Hand snips have two handles that cross on a 4.9 mm rivet, and one design, turned over about its long axis, must serve as both, which makes 60,000 a year; from the rivet's axis, x runs back along the handle and y outward. A 4.9 mm pin at (31, 12) joins a blade tail 7.4 mm thick that enters from the front, a spring coil of 14.4 mm bore and 6.2 mm height sits round the rivet between the handles' joints, and a soft grip is pushed on from the rear as far as x = 52. Each handle swings from 17° outward to 0.5° inward of the tool's centreline and must stop itself against its partner at both ends, and a 300 N squeeze acts at x = 140, outdoors and in damp.

Bending at the start of the grip sets the section. A U-channel of 2 mm S355 sheet, 12 mm wide and about 13 mm deep there, sees 26,550 Nmm and a nominal 190 MPa, against a yield of 355 MPa. Inside it is 8 mm wide, which leaves the tail 0.3 mm on each side. The folds have 1.6 mm inside radius, so the strip is ordered in the cold-forming grade.

At 60,000 a year a progressive die pays. Both ears are half-sheared 1.1 mm the same way, so a turned-over copy interleaves with 0.2 mm between the ears. The inner ear is trimmed to 13 mm, and the coil's ends pass beside it.

The back is left open in front of x = 28 for the tail. Noses in front of the rivet butt when open, and lugs at x = 31 to 37 meet when shut. Three barbs on each wall, 0.4 mm high, hold the grip. Nickel plating resists damp.

The part in CadQuery (millimetres):

```python
"""Handle."""

import math

import cadquery as cq

OPEN, SQUEEZE = 17, 35  # each open handle's angle to the tool's centreline, and the angle by which the pair closes
PIN = (31, 12)  # tail pin, along and across its handle
PIN_HOLE = 5
SHEET, BEND_R, HANDLE_W = 2, 1.6, 12
BACK_X, BACK_Y, LIP = 28, 23.5, 25  # the back begins at BACK_X; before it, LIP degrees of each bend remain
INNER_Y, WAIST, WAIST_R, SHOULDER_X, WINDOW_R = 2.2, (45.5, 9.9), 14, 17, 1
HEEL, END_X, END_Y = (148, 15.5), 168, 18.5  # the walls taper to the heel, and then to the end in the grip's tip
BARBS, BARB_L, BARB_H = (139, 127, 115), 5, 0.4  # on the walls' edges; they bite into the grip
EAR_D, EAR_FREE_D, EAR_STEP, EAR_ROOT_R = 17.4, 16.8, 1.1, 1.5
INNER_EAR_D = 13  # the inner ear is trimmed smaller, so that the coil's end passes beside it
NOSE, LUG = 11.1, (30.5, 37.5)  # the noses butt when open, the lugs when shut
SHUT = SQUEEZE / 2 - OPEN  # the lugs' angle on the handle
TRIM = 0.1  # the stop faces stand back by what the trimming may leave on them
WALL_TOP = HANDLE_W / 2


def polar(radius, angle):
    return radius * math.cos(math.radians(angle)), radius * math.sin(math.radians(angle))


def rounded(corners):
    """A prism, HANDLE_W to each side of the XY plane, from corners (x, y, radius)."""
    prism = (
        cq.Workplane("XY", origin=(0, 0, -HANDLE_W))
        .polyline([corner[:2] for corner in corners])
        .close()
        .extrude(2 * HANDLE_W)
    )
    for x, y, radius in corners:
        if radius:
            prism = prism.edges(cq.selectors.NearestToPointSelector((x, y, 0))).fillet(radius)
    return prism


def handle_wall():
    """A wall's edges (x, y, corner radius): the inner one from the end to the ear, and the front one from the ear to the back."""
    slope = (HEEL[1] - WAIST[1]) / (HEEL[0] - WAIST[0])
    barbs = [(x + dx, WAIST[1] + slope * (x + dx - WAIST[0]) - dy, 0) for x in BARBS for dx, dy in ((BARB_L, 0), (0, BARB_H), (0, 0))]
    butt, *lug = [(x, y + TRIM) for x, y in (polar(NOSE, 180 - OPEN), polar(LUG[0], SHUT), polar(LUG[1], SHUT))]
    inner = [(END_X, END_Y, 1), (*HEEL, 0), *barbs, (*WAIST, WAIST_R), (*lug[1], 1), (*lug[0], 1), (29, INNER_Y, 1)]
    front = [(*butt, 0), (-11, 8.8, 3), (SHOULDER_X, BACK_Y, 0)]
    return inner, front


def wall_outline(ear_d):
    inner, front = handle_wall()
    ear = cq.Workplane("XY", origin=(0, 0, -HANDLE_W)).circle(ear_d / 2).extrude(2 * HANDLE_W)
    return (
        rounded([*inner, (0, INNER_Y, 0), (0, TRIM, 0), *front, (SHOULDER_X, BACK_Y + 1, 0), (END_X, BACK_Y + 1, 0)])
        .union(ear)
        .edges(cq.selectors.NearestToPointSelector((ear_d / 2, INNER_Y, 0)))
        .fillet(EAR_ROOT_R)
    )


def unpierced_handle():
    outline = wall_outline(EAR_FREE_D)
    channel = (
        cq.Workplane("YZ", origin=(-END_X, 0, 0))
        .rect(2 * BACK_Y, HANDLE_W)
        .extrude(2 * END_X)
        .edges("|X and >Y")
        .fillet(BEND_R + SHEET)
    )
    hollow = (
        cq.Workplane("YZ", origin=(-END_X, -SHEET, 0))
        .rect(2 * BACK_Y, HANDLE_W - 2 * SHEET)
        .extrude(2 * END_X)
        .edges("|X and >Y")
        .fillet(BEND_R)
    )
    body = channel.cut(hollow).intersect(outline)

    y, z = BACK_Y - SHEET - BEND_R, WALL_TOP - SHEET - BEND_R
    dz, dy = polar(2 * SHEET, LIP)
    window = (  # window for the blade's tail
        cq.Workplane("YZ")
        .polyline([(y, -z), (y + dy, -z - dz), (BACK_Y + 1, -z - dz), (BACK_Y + 1, z + dz), (y + dy, z + dz), (y, z)])
        .close()
        .extrude(BACK_X)
        .edges(">X and (not |Y) and (not |Z)")
        .fillet(WINDOW_R)
    )
    body = body.cut(window)

    # Both ears are half-sheared the same way, so that two handles interleave.
    body = body.cut(cq.Workplane("XY", origin=(0, 0, -WALL_TOP)).circle(EAR_D / 2).extrude(HANDLE_W))
    for side in (1, -1):
        bottom = side * (WALL_TOP - SHEET / 2) - EAR_STEP - SHEET / 2
        ear = cq.Workplane("XY", origin=(0, 0, bottom)).circle(EAR_D / 2).extrude(SHEET)
        body = body.union(ear.intersect(outline))

    # trim of the inner ear
    trim = (
        cq.Workplane("XY")
        .circle(EAR_D)
        .extrude(WALL_TOP)
        .intersect(outline)
        .cut(wall_outline(INNER_EAR_D))
    )
    return body.cut(trim)


pin_holes = (
    cq.Workplane("XY", origin=(0, 0, -HANDLE_W))
    .pushPoints([(0, 0), PIN])
    .circle(PIN_HOLE / 2)
    .extrude(2 * HANDLE_W)
)

result = unpierced_handle().cut(pin_holes)
```
